The front vertical edges of an incubator cabinet show a raw weld between front frame and side wall. A trim has to cover each edge; there are two to a cabinet and 2,400 a year.

Datum for the right edge: x from the cabinet's middle, y back from the finished front, z up from its underside.

- Front frame's face: y 1. Side wall's outer face: x 534. Height: 530 mm.
- Up to x 501 the front is taken by door buffers and hinge blocks.
- The shut door leaves about 4 mm in front of y 0.
- Pilots for 3.5 mm tapping screws in the side wall: y 65, z 20, 185, 345 and 510. The left wall has the same.
- No screws may show from the front.
- Wiped with ethanol; knocked by trolleys now and then.

An angle of 1 mm steel DC01 fills the step in front of the frame and beside the wall, so its faces finish at y 0 and x 535. It is laser-cut and folded once, inside radius 1 mm, then powder-coated against cleaning and knocks.

The front leg is 32 mm wide. It ends at x 503, which covers the weld and stays 2 mm clear of the buffers. The side leg is 75 mm, which puts 10 mm of metal behind the screws at y 65. All four screws are in this leg, out of sight from the front. Their 4 mm holes allow for the coating and for small errors between wall and strip.

The screw heights mirror about the middle: 20 with 510, 185 with 345. With both ends cut square, the strip can be turned end for end to fit the other edge, so one part number covers all 2,400.

The model, in CadQuery:

```python
"""Corner strip, as it sits on the right edge. z 0 is the middle of its height, 265 mm above the cabinet's underside."""

import cadquery as cq

WIDTH = 1070
DECK_H = 530
SKIN = 1
HALF = WIDTH / 2
CLEAR = 4
STRIP_W, STRIP_D, STRIP_SCREW_Y, STRIP_SCREW_Z = 32, 75, 65, (20, 185, 345, 510)

# Bent sheet: the inner radius is SKIN, the outer one 2 * SKIN
strip = (
    cq.Workplane("XY", origin=(0, 0, -DECK_H / 2))
    .moveTo(HALF - STRIP_W, 0)
    .lineTo(HALF - 2 * SKIN, 0)
    .tangentArcPoint((HALF, 2 * SKIN), relative=False)
    .lineTo(HALF, STRIP_D)
    .lineTo(HALF - SKIN, STRIP_D)
    .lineTo(HALF - SKIN, 2 * SKIN)
    .tangentArcPoint((HALF - 2 * SKIN, SKIN), relative=False)
    .lineTo(HALF - STRIP_W, SKIN)
    .close()
    .extrude(DECK_H)
)

screw_holes = (
    cq.Workplane("YZ", origin=(HALF, 0, 0))
    .pushPoints([(STRIP_SCREW_Y, z - DECK_H / 2) for z in STRIP_SCREW_Z])
    .circle(CLEAR / 2)
    .extrude(5, both=True)
)

result = strip.cut(screw_holes)
```
